On the front of a UV-C lamp, a lens has to be held, sealed and kept from being knocked. Datum is the front face of the lamp's body, which is 58 mm across with a 44 mm recess.

The lens sits in the recess and has a flat rim. On this rim lies a rubber ring, 44 mm outside and 38 mm inside, which stands 0.4 mm proud of the face until it is squeezed flush. The lens's dome is about 35 mm across at the face and rises 7.4 mm above it. The body has three M3 threads on a 51 mm circle.

The light leaves through the dome and should not be cut off. The part sees stray UV-C all the time and is wiped with disinfectant. Ten a year.

UV-C makes most plastics brittle, so the ring is 6061-T6, turned in two set-ups and anodised black.

It is 8 mm thick. The dome rises 7.4 mm, so the glass stays 0.6 mm behind the front edge, and a flat surface meets the metal first. The back is flat and bears on the lamp's body; that squeezes the rubber from 2 to 1.6 mm and no further, however hard the screws are tightened.

The opening is 38 mm, the rubber ring's own inside diameter, so the rubber is covered over its full width. It clears the dome by 1.4 mm all round. A 3 mm chamfer widens it to 44 mm at the front, out of the light's way. The outside is 60 mm, 1 mm over the body's edge. Three countersunk M3 screws leave the front smooth to wipe.

CAD program (FreeCAD, mm):

```python
"""Bezel. The front face of the lamp's body lies at z = 62, and the light leaves toward +z."""

import FreeCAD as App
import Part
from FreeCAD import Vector

LEAD_IN = 0.5
LAMP_D = 58
LAMP_FACE, BEZEL_T, BEZEL_PCD, LAMP_APERTURE = 62, 8, 51, 38
CLEARANCE = {2.5: 2.9, 3: 3.4, 4: 4.5, 5: 5.5, 6: 6.6, 8: 9}
SINK = 2.24  # head of ISO 10642 over its thread


def ring_of(pcd, count, z, start=0):
    turns = [App.Rotation(Vector(0, 0, 1), start + 360 * k / count) for k in range(count)]
    return [turn.multVec(Vector(pcd / 2, 0, z)) for turn in turns]


def sunk(m, thickness, places):
    d, sink, depth = CLEARANCE[m], SINK * m, thickness + 0.5
    head = (sink - d) / 2
    rooms = []
    for p in places:
        rooms.append(Part.makeCylinder(d / 2, depth, p - Vector(0, 0, depth)))
        rooms.append(Part.makeCone(d / 2, sink / 2, head, p - Vector(0, 0, head)))
    return rooms


BEZEL_SCREWS = ring_of(BEZEL_PCD, 3, LAMP_FACE + BEZEL_T)
BEZEL_HOLES = sunk(3, BEZEL_T, BEZEL_SCREWS)

bezel = Part.makeCylinder((LAMP_D + 2) / 2, BEZEL_T, Vector(0, 0, LAMP_FACE))
rims = [e for e in bezel.Edges if isinstance(e.Curve, Part.Circle)]
bezel = bezel.makeChamfer(LEAD_IN, rims)

bezel = bezel.cut(Part.makeCylinder(LAMP_APERTURE / 2, BEZEL_T + 2, Vector(0, 0, LAMP_FACE - 1)))
mouth = [e for e in bezel.Edges
         if isinstance(e.Curve, Part.Circle)
         and abs(e.Curve.Radius - LAMP_APERTURE / 2) < 1e-4
         and abs(e.Curve.Center.z - (LAMP_FACE + BEZEL_T)) < 1e-4]
bezel = bezel.makeChamfer(3, mouth)

for room in BEZEL_HOLES:
    bezel = bezel.cut(room)

result = bezel
Part.show(result)
```
